Fitters tighten the jaws of a plug-in unit on a live 600 V busway from outside. This insulator joins the live jaw stud to the hexagon that they turn.

Heights count from the washer on which the assembly bears.

- Torque: 5 N m from hexagon to stud. The resulting 5 / (0.2 × 0.008) = 3,100 N of clamping force must last through heat cycles.
- Stud: M8 × 40 with a head 13 mm across flats; 30 mm must project below the washer face.
- A steel sleeve, 12 mm outside and 10 mm long, is available to go under the head.
- Drive hexagon: 12.7 mm across flats, 22 mm long, 8 mm left bare.
- It passes a cap's 30.6 mm hole between heights 0 and 4, then a 31.5 mm hole in an earthed shroud. That sheet lies anywhere from 17 to 39, depending on the jaw, and the bare hexagon must stand beyond it.
- Test voltage 2,200 V; 4,500 a year.

The insulator has to pass torque but should not carry the clamping force, because warm resin creeps and the joint would slacken. The sleeve therefore runs through to the washer face and takes 3,100 N on 60 mm², 52 MPa in steel.

Epoxy is cast round stud, sleeve and hexagon by pressure gelation. It grips both hexagons and leaves no seam between live and touchable metal: 10.7 mm of solid resin separates them.

- **Foot:** 30 mm in diameter and 16 mm high. It fills the cap's hole and covers the stud's head, which ends at 15.3 mm, with at least 5 mm of resin all round. This matters because the shroud's edge can lie only 8.4 mm from the head.
- **Neck:** 25 mm in diameter, so 3.2 mm stays free in the shroud's hole. Round the hexagon the torque gives about 5,000 / 2,700 = 1.9 MPa.
- **Height:** 40 mm, 1 mm beyond the shroud on the deepest jaw.

The part in CadQuery (millimetres):

```python
"""Jaw boss. The insulator between the live stud of a jaw and the hexagon that the fitter tightens to 5 N m.
A steel sleeve under the stud's head bears on the conical washer, so that the resin carries no clamping force."""

import math

import cadquery as cq

BOSS_D, BOSS_NECK, BOSS_STEP, BOSS_H = 30, 25, 16, 40
HEX_AF = 12.7
HEX_L = 22
HEX_SUNK = 14
JAW_STUD_L = 40
JAW_STUD_SUNK = 10
JAW_SLEEVE_D = 12


def make_drive_hex():
    return cq.Workplane("XY").polygon(6, HEX_AF / math.cos(math.pi / 6)).extrude(HEX_L)


ACROSS_FLATS = {6: 10, 8: 13, 22: 27}


def make_bolt(d, length):
    head = cq.Workplane("XY").polygon(6, ACROSS_FLATS[d] / math.cos(math.pi / 6)).extrude({6: 4, 8: 5.3}[d])
    shank = cq.Workplane("XY").circle(d / 2).extrude(-length)
    return head.union(shank)


boss = (
    cq.Workplane("XY")
    .circle(BOSS_D / 2)
    .extrude(BOSS_STEP)
    .union(cq.Workplane("XY").circle(BOSS_NECK / 2).extrude(BOSS_H))
    .edges("%CIRCLE")
    .fillet(1)
    .cut(make_bolt(8, JAW_STUD_L).translate((0, 0, JAW_STUD_SUNK)))
    .cut(cq.Workplane("XY").circle(JAW_SLEEVE_D / 2).extrude(JAW_STUD_SUNK))
    .cut(make_drive_hex().translate((0, 0, BOSS_H - HEX_SUNK)))
)

result = boss
```
